In a small vacuum head the motor's shaft turns the nozzle and also carries its air. Positions run forward from the rear face of the rear bearing.

- Bearings: 5 mm bore, 4 mm wide, inner rings 6.5 mm outside, at 0 to 4 and 31.7 to 35.7. Each needs a stop on its inward side.
- Rotor: two pressed cores, bore 6 mm with a key flat 2.7 mm from the axis, and a 2 mm axially magnetised ring between them, from 8.3 to 30.7. The cores go on from the front and need a stop behind. The shaft must not bypass the magnet.
- Air gap 0.05 mm: the cores must run true to the bearings.
- Front: a 5 mm holder bore up to 49, M3 set screw at 41.75, O-ring at 46.5.
- Rear: a 5 mm adapter bore to -8.5, M3 set screw at -4.5 on the opposite side.
- Air passage 2.5 mm. Torque 0.04 N m, 40 N axially.
- 3,000 a year.

Stainless 304 is practically non-magnetic, so the magnet's field goes through the cores instead of along the shaft. Drawn tube saves drilling a 2.5 mm hole 57.5 mm deep.

Diameters step so that each piece slides over the smaller ones. The journals are 5.005 mm for a light press. The core seat is 6.01 mm, so cores pass freely over the front journal and stop on a 7.5 mm collar. The ends of the 6 mm sections are the bearing shoulders. Journals and core seat are ground between centres to run true.

A flat 2.6 mm from the axis keys the cores with 0.1 mm of play, so a pressing jig can set their exact stagger.

Two flats, 0.5 mm deep and 3.6 mm long, take the set screws. Their ends stop a 3 mm screw after 0.3 mm, so the 40 N does not rest on friction alone. The wall left there is 0.75 mm. The front flat ends well short of the O-ring, which runs on a full round.

The part in CadQuery (millimetres):

```python
"""Shaft. The cores pass clear over the front journal; they and both bearings each have a shoulder.

z runs forward from the shaft's rear end, which lies 8.5 behind the rear face of the rear bearing.
Names that end in _AT count forward from the motor's mounting face, 37 ahead of that bearing face.
"""

import cadquery as cq

BREAK = 0.2
LEAD_IN = 0.3
PRESS = 0.005  # a k5 bearing seat
PRESS_CORE = 0.01  # 100 MPa under a rotor core, 240 in the shaft's bore
SLIP = 0.02
AIR_BORE = 2.5
FRONT_CAP_L, STACK_L, REAR_CAP_L = 5, 25, 8
MOTOR_L = FRONT_CAP_L + STACK_L + REAR_CAP_L
STACK_REAR_AT = -FRONT_CAP_L - STACK_L
PILOT_H = 1.5
CAP_FLOOR = 1  # behind each bearing
BEARING_W = 4
WAVE_ROOM = 1.8
FRONT_BEARING_AT = PILOT_H - CAP_FLOOR - WAVE_ROOM - BEARING_W
REAR_BEARING_AT = -MOTOR_L + CAP_FLOOR
SHAFT_D, SHAFT_FRONT, SHAFT_REAR = 5, 12, 7.5
SHAFT_L = SHAFT_REAR + MOTOR_L + SHAFT_FRONT
SHAFT_AT = -MOTOR_L - SHAFT_REAR
FLAT_DEPTH, FLAT_L = 0.5, 3.6
ROTOR_CORE_L = 10.2
ROTOR_BORE = 6
KEY_FLAT_X, KEY_PLAY = 2.7, 0.1  # the flat that keys both cores; its play leaves their stagger to the pressing jig
SHAFT_KEY_X = KEY_FLAT_X - KEY_PLAY
MAGNET_T = 2
MAGNET_AT = STACK_REAR_AT + (STACK_L - MAGNET_T) / 2
SHAFT_COLLAR_D, SHAFT_COLLAR_L = 7.5, 2  # the cores stop on it
SHAFT_END_D, JOURNAL_D, CORE_SEAT_D = SHAFT_D - SLIP, SHAFT_D + PRESS, ROTOR_BORE + PRESS_CORE
REAR_JOURNAL_Z, FRONT_JOURNAL_Z = REAR_BEARING_AT - SHAFT_AT, FRONT_BEARING_AT - SHAFT_AT
CORE_SEAT_Z = MAGNET_AT - ROTOR_CORE_L - SHAFT_AT
HOLDER_AT = 2
NECK_L = 5.5
HOLDER_SCREW_Z = NECK_L / 2
ADAPTER_AT = -39
ADAPTER_HUB_L = 5
ADAPTER_SCREW_Z = ADAPTER_HUB_L / 2
FLATS = ((HOLDER_AT + HOLDER_SCREW_Z - SHAFT_AT, 1), (ADAPTER_AT - ADAPTER_SCREW_Z - SHAFT_AT, -1))  # z and side, on the shaft


def steps(start, *lands):
    """A stepped round that begins at z = start; each land is (diameter, z at its end)."""
    corners = [(0, start)]
    for d, end in lands:
        corners += [(d / 2, corners[-1][1]), (d / 2, end)]
    corners.append((0, lands[-1][1]))
    return cq.Workplane("XZ").polyline(corners).close().revolve(360, (0, 0, 0), (0, 1, 0))


shaft = steps(0, (SHAFT_END_D, REAR_JOURNAL_Z), (JOURNAL_D, REAR_JOURNAL_Z + BEARING_W), (ROTOR_BORE, CORE_SEAT_Z - SHAFT_COLLAR_L),
              (SHAFT_COLLAR_D, CORE_SEAT_Z), (CORE_SEAT_D, FRONT_JOURNAL_Z), (JOURNAL_D, FRONT_JOURNAL_Z + BEARING_W),
              (SHAFT_END_D, SHAFT_L))
shaft = shaft.faces("<Z or >Z").edges().chamfer(LEAD_IN)
shaft = (
    shaft.edges("%CIRCLE")
    .filter(lambda e: abs(2 * e.radius() - CORE_SEAT_D) < 1e-3 and abs(e.Center().z - FRONT_JOURNAL_Z) < 1e-3)
    .chamfer(BREAK / 2)
)
shaft = shaft.cut(cq.Workplane("XY").circle(AIR_BORE / 2).extrude(SHAFT_L))

key_flat = cq.Workplane("XY", origin=(SHAFT_KEY_X, 0, CORE_SEAT_Z)).box(
    ROTOR_BORE, ROTOR_BORE, FRONT_JOURNAL_Z - CORE_SEAT_Z, centered=(False, True, False))
screw_flats = (
    cq.Workplane("XY")
    .pushPoints([(side * SHAFT_D / 2, 0, z) for z, side in FLATS])
    .box(2 * FLAT_DEPTH, SHAFT_D, FLAT_L)
)

result = shaft.cut(key_flat).cut(screw_flats)
```
